All that turns in a 4,500 rpm servo motor sits on this piece, which passes 35 N m at peak. Positions run rearward from the motor's mounting face. A pinion with a 24 mm keyed bore, 27 mm deep, stops at -20 and is held by an M8 screw. An oil seal's lips run on 35 mm between -11.5 and -4.5. A 40 mm bearing sits from 1 to 19 and locks the rotor both ways. The laminated core, 42 mm bore, fills 38 to 133.2 with a 6 mm balance ring at each end. A brake hub of 35 mm bore lies from 149 to 175, a 30 mm bearing from 182 to 198, and, behind a 1 mm shim, a sensor rotor of 17 mm bore from 204 to 230, held by an M8 bolt. Core, hub and sensor are keyed. 1,500 a year.

Everything has to slide on from one end or the other, so the diameters step down both ways from a 50 mm collar between front bearing and core. That collar is the stop for both.

The weakest place in the torque path is the 24 mm nose. Even on the 16 mm circle that fits inside its keyway, less the M8 hole, 35 N m gives only 46 N/mm². Strength is ample, and the steps are set by the parts they carry.

I turn it from 42CrMo4 bar because that steel can be induction hardened under the seal's lips. The seats are ground, with 2 mm reliefs beside their shoulders; the seal track stays plain and has a 20 degree lead-in for the lip. Circlip grooves secure the front bearing and brake hub.

The keyways of core and sensor lie opposite those of pinion and hub, which takes out most of the unbalance before correction.

The part in CadQuery (millimetres):

```python
"""Rotor shaft."""

import math
import cadquery as cq

LEAD_IN = 0.5
BREAK = 0.3
PITCH = {4: 0.7, 5: 0.8, 8: 1.25, 12: 1.75}  # ISO metric coarse
FLANGE_T = 20
FRONT_BEARING = (40, 80, 18)  # 6208
FRONT_BEARING_Z = 1
FRONT_BEARING_END = FRONT_BEARING_Z + FRONT_BEARING[2]
HOUSING_Z, HOUSING_L = FLANGE_T, 156
SHEET_T, SHEETS = 0.35, 272
STACK_Z, STACK_L = 38, SHEETS * SHEET_T
CORE_BORE = 42
CORE_SHRINK = 0.04
BALANCE_T = 6
NOSE_D, NOSE_L, NOSE_THREAD_L = 24, 26, 16
NECK_D, NECK_Z, SEAL_LEAD_L = 35, -20, 2.5
JOURNAL_Z = -4
COLLAR_D = 50
COLLAR_END = STACK_Z - BALANCE_T
HUB_SEAT_D = 35
TAIL_SHOULDER_D, RESOLVER_BORE, TAIL_THREAD_L = 24, 17, 14
PRESS = 0.03
K5 = 0.01
SLIP = 0.02
RELIEF_W, RELIEF_DEPTH = 2, 0.25  # beside ground shoulders
CIRCLIPS = {40: (37.5, 1.75, 1.85, 4.4, 6), 35: (33, 1.5, 1.6, 3.9, 5.6)}  # DIN 471: groove, thickness, slot, back, lug
PINION_KEY, BRAKE_KEY, RESOLVER_KEY = (8, 7, 20, 4, 3.3), (10, 8, 22, 5, 3.3), (3, 3, 10, 1.8, 1.4)  # DIN 6885 A: b, h, l, depth in shaft and hub
CORE_KEY = (8, 7, 90, 4, 3.3)  # clocks the shrunk core; its keyway and the resolver's lie opposite the other two, and balance them
REAR_Z = HOUSING_Z + HOUSING_L
SHIELD_Z = 5
REAR_BEARING = (30, 62, 16)  # 6206
REAR_BEARING_Z = 6
WAVE_Z = REAR_BEARING_Z + REAR_BEARING[2]
BRAKE_L = 32
BRAKE_Z = REAR_Z + SHIELD_Z - BRAKE_L
BRAKE_HUB_L = 26
RESOLVER_Z = 28
RESOLVER_ROTOR_L = 26
SHIM_T = 1
SHAFT_FRONT = NECK_Z - NOSE_L
SHAFT_END = REAR_Z + RESOLVER_Z + RESOLVER_ROTOR_L - LEAD_IN
PINION_KEY_Z = NECK_Z - RELIEF_W - LEAD_IN - PINION_KEY[2] / 2
CORE_KEY_Z = STACK_Z + STACK_L / 2
BRAKE_KEY_Z = BRAKE_Z + BRAKE_HUB_L / 2
RESOLVER_KEY_Z = REAR_Z + RESOLVER_Z + RELIEF_W + RESOLVER_KEY[2] / 2


def chamfered(outline):
    """The corners of a turned outline, with each chamfer as two of them."""
    corners = []
    for k, (d, z, *size) in enumerate(outline):
        for other in (outline[k - 1], outline[(k + 1) % len(outline)]) if size else ():
            share = size[0] / math.hypot((other[0] - d) / 2, other[1] - z)
            corners.append((d + (other[0] - d) * share, z + (other[1] - z) * share))
        if not size:
            corners.append((d, z))
    return corners


def turned(outline):
    """The solid turned from an outline of diameters and heights."""
    points = [(d / 2, z) for d, z in chamfered(outline)]
    return cq.Workplane("XZ").polyline(points).close().revolve(360, (0, 0, 0), (0, 1, 0))


def opened(d, depth, angle):
    """A diameter after depth of draft."""
    return d + 2 * depth * math.tan(math.radians(angle))


def drill_depth(thread, length):
    return length + 3 * PITCH[thread]


def tapped(thread, length):
    """A blind tapped hole from z = 0 downward, with its drill point."""
    d, depth = thread - PITCH[thread], drill_depth(thread, length)
    point = d / 2 / math.tan(math.radians(70))
    return turned([
        (0, 0), (thread + 2 * BREAK, 0), (thread, -BREAK), (thread, -length),
        (d, -length), (d, -depth), (0, -depth - point),
    ])


def groove_ring(floor, z0, z1):
    return (
        cq.Workplane("XY", origin=(0, 0, z0))
        .circle(floor / 2 + 5)
        .circle(floor / 2)
        .extrude(z1 - z0)
    )


def key_seat(d, key, z, side):
    """The floor of a keyway in the shaft; side is 1 if it looks to +x."""
    return cq.Plane(origin=(side * (d / 2 - key[3]), 0, z), xDir=(0, 0, 1), normal=(side, 0, 0))


HUB_CLIP_Z = BRAKE_Z + BRAKE_HUB_L
BEARING_SHOULDER_Z = REAR_Z + REAR_BEARING_Z
SHAFT_SEATS = [  # ground: diameter, free end, shoulder
    (NOSE_D + PRESS, SHAFT_FRONT, NECK_Z),
    (NECK_D, NECK_Z, JOURNAL_Z),
    (FRONT_BEARING[0] + K5, JOURNAL_Z, FRONT_BEARING_END),
    (CORE_BORE + CORE_SHRINK, BRAKE_Z, COLLAR_END),
    (HUB_SEAT_D - SLIP, BEARING_SHOULDER_Z, BRAKE_Z),
    (REAR_BEARING[0] + K5, REAR_Z + WAVE_Z + 1, BEARING_SHOULDER_Z),
    (RESOLVER_BORE - SLIP, SHAFT_END, REAR_Z + RESOLVER_Z - SHIM_T),
]
SHAFT_GROOVES = [
    *[(round(d) - 2 * RELIEF_DEPTH, *sorted((z, z + math.copysign(RELIEF_W, end - z)))) for d, end, z in SHAFT_SEATS if d != NECK_D],  # the seal track stays plain
    (CIRCLIPS[40][0], FRONT_BEARING_Z - CIRCLIPS[40][2], FRONT_BEARING_Z),
    (CIRCLIPS[35][0], HUB_CLIP_Z, HUB_CLIP_Z + CIRCLIPS[35][2]),
]
SHAFT_KEYS = {
    "pinion": (NOSE_D, PINION_KEY, PINION_KEY_Z, 1), "core": (CORE_BORE, CORE_KEY, CORE_KEY_Z, -1),
    "brake hub": (HUB_SEAT_D, BRAKE_KEY, BRAKE_KEY_Z, 1), "resolver": (RESOLVER_BORE, RESOLVER_KEY, RESOLVER_KEY_Z, -1),
}


def shaft_outline():
    nose, neck, journal, core, hub, rear, tail = [[(d, end, LEAD_IN), (d, z)] for d, end, z in SHAFT_SEATS]
    seal_lead = [(opened(NECK_D, -SEAL_LEAD_L, 20), NECK_Z), (NECK_D, NECK_Z + SEAL_LEAD_L), neck[1]]
    collar = [(COLLAR_D, FRONT_BEARING_END, LEAD_IN), (COLLAR_D, COLLAR_END, LEAD_IN)]
    shoulder = [(TAIL_SHOULDER_D, rear[0][1]), (TAIL_SHOULDER_D, tail[1][1], BREAK)]
    return [(0, SHAFT_FRONT), *nose, *seal_lead, *journal, *collar, *core[::-1], *hub[::-1], *rear[::-1], *shoulder, *tail[::-1], (0, SHAFT_END)]


shaft = turned(shaft_outline())
for groove in SHAFT_GROOVES:
    shaft = shaft.cut(groove_ring(*groove))
for d, key, z, side in SHAFT_KEYS.values():
    shaft = shaft.cut(cq.Workplane(key_seat(d, key, z, side)).slot2D(key[2], key[0]).extrude(key[1]))
shaft = shaft.cut(tapped(8, NOSE_THREAD_L).rotate((0, 0, 0), (1, 0, 0), 180).translate((0, 0, SHAFT_FRONT)))
shaft = shaft.cut(tapped(8, TAIL_THREAD_L).translate((0, 0, SHAFT_END)))

result = shaft
```
